A pool robot is lifted out full of water by this part: 200 N upward at its middle, in sun and chlorine, on 20,000 robots a year. Datum: pool floor under the robot's middle, x rearward, z up, in mm. It stands on the front cowl's deck, which rises 8.5° toward the rear and is at z 197 at x −149. Four 3.5 × 25 screws come up through the deck from z 184, at (−149, ±90) and (−129, ±109). Ahead of the deck the cowl has a hollow for the fingers, about 240 wide and reaching back to x −139, which the part must bridge. Behind it the lid's edge follows an ellipse, 271 × 251, centred at x −43. At each end of the part the lid's rim carries on behind a seam 0.6 wide, which passes x −113 at z 203 and leans 19° forward as it rises. Up to 35 of height above the deck is free.

Bridging the finger hollow leaves 180 mm between the front screws, and 200 N in the middle bends that span. An arc about 30 mm high gives the depth for it. I mould it in ASA, which keeps its colour and toughness in the sun, as a 2.5 mm shell open below; a solid bar would sink and cool slowly.

The arc follows the lid's ellipse at its back. Each screw has a post that stands on the deck. The hand pulls at about x −185, 36 mm ahead of the front screws and 56 mm ahead of the rear ones, so the grip tips about the rear posts. The front pair takes 200 × 56 / 20 = 560 N, or 280 N a screw, and the rear posts press on the deck with 180 N each. The screws reach about 12 mm past the deck at the front pair and 9 mm at the rear. Less its point, a front screw has about 9 mm of full thread, and 280 / (π × 3.5 × 9) = 2.8 MPa of shear is far below what ASA bears.

A web runs from wall to wall through each post and another joins the two posts; for draft they thin from 1.8 mm at the top to 1.3 mm at the foot. From each front post to the grip's inner wall, which hangs there, the web is 3.2 mm at the top and 2.7 mm at the foot. Stress is estimated at 25 MPa, and a pull test must confirm it.

The part in build123d (millimetres):

```python
"""Handle."""

import math
from functools import cache
from build123d import *
from build123d.topology import SkipClean

WALL = 2.5
DRAFT = 0.7
BODY_ROWS = [
    (84, 0, -199, 199, 203, 0, 3.9, 3.6),
    (152, 0, -194, 188, 197, 0, 4.6, 4.0),
    (179, 3.5, -192, 176, 165, 0, 3.6, 4.0),
    (220, 8.5, -191, 164, 146, -29, 2.2, 3.3),
]
CROWN_ROWS = [BODY_ROWS[-1], (243, 7.5, -190, 163, 139, -28, 2.2, 3.7), (257, 11, -181, 95, 128, -43, 2, 2)]
PARTING = BODY_ROWS[-1][:2]
RIM = CROWN_ROWS[-1][:2]
LID_GAP = 0.8
SEAM_X, SEAM_Z, SEAM_LEAN, SEAM_GAP = -113, 203, 19, 0.6
DOME_X = -43
DOME_A = 135.5
DOME_B = 125.5
EYE_Z = 232
HANDLE_SCREWS, HANDLE_FOOT, HANDLE_WEB, HANDLE_TIE = [(-149, 90), (-129, 109)], 191.9, 2, 3.4
SIDES = (-1, 1)
UP = (0, 0, 1)


def tan(angle):
    return math.tan(math.radians(angle))


def polar(r, angle):
    return r * math.cos(math.radians(angle)), r * math.sin(math.radians(angle))


def block(x0, x1, y0, y1, z0, z1):
    return Solid.make_box(abs(x1 - x0), abs(y1 - y0), z1 - z0, Plane(origin=(min(x0, x1), min(y0, y1), z0)))


def peg(at, way, r, length, draft=0.0):
    """A round feature from a point along a way; its radius falls by the draft."""
    plane = Plane(origin=at, z_dir=way)
    return Solid.make_cone(r, r - length * tan(draft), length, plane) if draft else Solid.make_cylinder(r, length, plane)


def pairs(spots):
    return [(p[0], side * p[1], *p[2:]) for p in spots for side in (SIDES if p[1] else (1,))]


def outline(points, r=0.0, grow=0.0, z=0.0):
    """A polygon moved outward by grow, with corners of radius r; a point may carry a radius of its own."""
    spots = [Vector(p[0], p[1], z) for p in points]
    hand = math.copysign(1, sum(a.X * b.Y - a.Y * b.X for a, b in zip(spots, spots[1:] + spots[:1])))
    corners = []
    for k, p in enumerate(spots):
        a, b = (p - spots[k - 1]).normalized(), (spots[(k + 1) % len(spots)] - p).normalized()
        p += Vector(a.Y + b.Y, -a.X - b.X) * (hand * grow / (1 + a.dot(b)))
        radius = points[k][2] if len(points[k]) > 2 else r
        if radius:
            radius = max(radius + grow * math.copysign(1, hand * a.cross(b).Z), 0.5)
        half = math.acos(a.dot(b)) / 2
        run = radius * math.tan(half)
        corners.append((p - a * run, p + (b - a).normalized() * radius * (1 / math.cos(half) - 1), p + b * run))
    edges = []
    for k, (start, middle, end) in enumerate(corners):
        if (end - start).length > 1e-6:
            edges.append(Edge.make_three_point_arc(start, middle, end))
        edges.append(Edge.make_line(end, corners[(k + 1) % len(corners)][0]))
    return Wire(edges)


def prism(points, z0, z1, draft=0.0, r=0.0, grow=0.0, on=Plane.XY):
    """An outline at z0 drawn to z1, leaning in by the draft."""
    foot = outline(points, r, grow, z0)
    if draft:
        return on.location * Solid.make_loft([foot, outline(points, r, grow - abs(z1 - z0) * tan(draft), z1)], ruled=True)
    return on.location * Solid.extrude(Face(foot), (0, 0, z1 - z0))


def rib(a, b, t, z0, z1, draft=DRAFT):
    """A wall from a to b, t thick at z0."""
    side = Vector(a[1] - b[1], b[0] - a[0]).normalized() * (t / 2)
    return prism([(p[0] + s * side.X, p[1] + s * side.Y) for p, s in ((a, 1), (a, -1), (b, -1), (b, 1))], z0, z1, draft)


def loop(points):
    return Wire([Edge.make_spline(points, periodic=True, parameters=list(range(len(points) + 1)))])


def oval(x, z, a, b, tilt=0.0):
    """An ellipse about (x, 0, z), its rear end tilted down."""
    spots = [polar(1, 180 + 15 * k) for k in range(24)]
    return loop([Vector(x, b * s, z) + Vector(polar(a * c, tilt)[0], 0, -polar(a * c, tilt)[1]) for c, s in spots])


def level(plane, x):
    return plane[0] + x * tan(plane[1])


def under(plane, lift=0.0):
    return prism([(-320, -60), (320, -60), (320, level(plane, 320) + lift), (-320, level(plane, -320) + lift)], -320, 320, on=Plane.XZ)


def one(shape):
    """The body that a chain of cuts leaves."""
    solids = [s for item in shape for s in item.solids()] if isinstance(shape, list) else shape.solids()
    return solids[0] if len(solids) == 1 else Compound(solids)


def cut(shape, *tools):
    with SkipClean():
        return one(shape.cut(*tools))


def join(shape, *others):
    with SkipClean():
        return one(shape.fuse(*others))


def clip(shape, *bounds):
    with SkipClean():
        for bound in bounds:
            shape = one(shape.intersect(bound))
    return shape


def sculpt(shapes, mode=Mode.ADD):
    """A feature of a lofted piece, whose spline edges are left unmerged."""
    with SkipClean():
        add(shapes, mode=mode, clean=False)


def pilot(at, way, screw, depth):
    """The cored hole for a thread-forming screw, from its mouth."""
    return peg(at, way, 0.4 * screw + 0.04, depth, 0.55)


def row_point(row, angle):
    z, tilt, front, rear, half, widest, full_front, full_rear = row
    c, s = polar(1, angle)
    n, reach = (full_rear, rear - widest) if c > 0 else (full_front, widest - front)
    k = (abs(c) ** n + abs(s) ** n) ** (-1 / n)
    x = widest + reach * k * c
    return Vector(x, half * k * s, level((z, tilt), x))


def skin(rows, inset, sections):
    """The smooth solid that runs from the first row to the last and is drawn toward those between, less an even inset."""
    def weights(t):
        return [math.comb(len(rows) - 1, k) * t**k * (1 - t) ** (len(rows) - 1 - k) for k in range(len(rows))]

    def point(t, angle):
        return sum((row_point(row, angle) * w for row, w in zip(rows, weights(t))), Vector())

    def inside(t, angle):
        along = point(t, angle + 1) - point(t, angle - 1)
        normal = along.cross(point(t + 0.01, angle) - point(t - 0.01, angle)).normalized()
        up = Vector(-tan(sum(row[1] * w for row, w in zip(rows, weights(t)))), 0, 1).normalized()
        out = (normal - up * normal.dot(up)).normalized()
        return point(t, angle) - out * (inset / max(out.dot(normal), 0.4))

    rings = [[inside(k / (sections - 1), 180 + 11.25 * i) for i in range(32)] for k in range(sections)]
    return Solid.make_loft([loop(ring) for ring in rings])


@cache
def crown(inset=0.0):
    """The band between the lid's parting and the rim of the dome."""
    return skin(CROWN_ROWS, inset, 5)


def dome_eye(grow=0.0, draft=0.0, lean=0.0):
    """The oval in which the dome shows; with a lean it falls back toward the rear below the dome."""
    return Solid.make_loft([oval(DOME_X - rise * tan(lean), EYE_Z + rise, DOME_A + grow + rise * tan(draft), DOME_B + grow + rise * tan(draft)) for rise in (-50, 70)], ruled=True)


def ahead(shift=0.0):
    """All in front of the seam between cowl and shell."""
    return prism([(-330, -50), *[(SEAM_X + shift + (SEAM_Z - z) * tan(SEAM_LEAN), z) for z in (-50, 400)], (-330, 400)], -310, 310, on=Plane.XZ)


def handle_seats():
    return [(x, y, round(level(PARTING, x) - 4.5, 1)) for x, y in pairs(HANDLE_SCREWS)]


def handle_room(inset):
    return cut(clip(crown(inset), under(RIM, -2 * inset)), dome_eye(inset, DRAFT))


def handle_ribs():
    """A web from wall to wall at each screw, and one between the screws; it is thicker where the grip's inner wall hangs on the front screw."""
    webs = [((x - 0.11 * (x - DOME_X), 0.87 * y), (x + 0.13 * (x - DOME_X), 1.15 * y)) for x, y in HANDLE_SCREWS]
    ribs = [*[(*web, HANDLE_WEB) for web in (*webs, HANDLE_SCREWS)], (webs[0][0], HANDLE_SCREWS[0], HANDLE_TIE)]
    return [rib((a[0], side * a[1]), (b[0], side * b[1]), t, 236, 190, 0.55) for a, b, t in ribs for side in SIDES]


@cache
def make_handle():
    with BuildPart() as handle:
        sculpt(cut(clip(crown(), ahead(-SEAM_GAP / 2)), dome_eye(0, DRAFT), block(-200, -180, -50, 50, 180, HANDLE_FOOT)))
        sculpt(handle_room(WALL), Mode.SUBTRACT)
        middle = cut(clip(handle_room(WALL / 2), ahead(-1)), under(PARTING, 1))
        sculpt([clip(web, middle) for web in handle_ribs()])
        for x, y, z in handle_seats():
            tube = cut(peg((x, y, z), UP, 3.6, 40, -DRAFT), under(PARTING, -LID_GAP))
            sculpt(clip(tube, join(crown(WALL / 2), block(x - 5, x + 5, y - 5, y + 5, z, z + 6))))
        sculpt([pilot((x, y, z + 3), UP, 3.5, 21) for x, y, z in handle_seats()], Mode.SUBTRACT)
    return handle.part


result = make_handle()
```
